- Holds removable soft padding, with a looped back, inside a rigid lower-leg cuff.
- The cuff's hollow has a radius of 38 mm and is 51 mm long along the leg. Datum: the middle of the hollow.
- Two metal flanges, 9.5 mm across, lie flush in it on the centre line, 12.7 mm above and below the middle.
- Load: light shear as the leg moves; the padding is peeled off for washing.
- Bare skin must not touch the fastening beyond the padding.
- 20 a year.

Padding that comes off for washing needs a grip that opens by peeling. Hook tape does this, cut flat from the roll and glued into the hollow.

The piece is 33 mm along the leg and 24 mm round it. In the 51 mm cuff that leaves 18 mm of bare length to share between the two edges, so the hooks stay under the padding. Round the hollow, 24 mm covers about 37 degrees, a gentle bend that the tape follows without lifting. At 1.5 mm thick it takes little room from the leg. Set 3 mm toward the knee, it lies flat over the upper flange and part of the lower one. Both are flush, so it needs no cut-outs.

CAD program (FreeCAD, mm):

```python
"""Cuff patch. The z axis is the axis of the hollow, and z = 0 is the patch's lower edge, 13.5 mm below the middle of the hollow."""

import FreeCAD as App
import Part
from FreeCAD import Vector
from math import cos, degrees, radians, sin

CUFF_WALL = 4
SHANK_CUFF_R = 40
PATCH = (33, 24, 1.5)


def polar(r, angle):
    return Vector(r * cos(radians(angle)), r * sin(radians(angle)), 0)


def arc_band(r, thickness, a0, a1):
    inner, outer = r - thickness / 2, r + thickness / 2
    middle = (a0 + a1) / 2
    edges = [
        Part.Arc(polar(outer, a0), polar(outer, middle), polar(outer, a1)).toShape(),
        Part.LineSegment(polar(outer, a1), polar(inner, a1)).toShape(),
        Part.Arc(polar(inner, a1), polar(inner, middle), polar(inner, a0)).toShape(),
        Part.LineSegment(polar(inner, a0), polar(outer, a0)).toShape(),
    ]
    return Part.Face(Part.Wire(edges))


def curved_pad(r, width, thickness, height):
    """A flat pad stuck into a hollow of radius r; its middle lies on +x."""
    half = degrees(width / 2 / (r - thickness / 2))
    return arc_band(r - thickness / 2, thickness, -half, half).extrude(Vector(0, 0, height))


def make_patch():
    return curved_pad(SHANK_CUFF_R - CUFF_WALL / 2, PATCH[1], PATCH[2], PATCH[0])


result = make_patch()
Part.show(result)
```
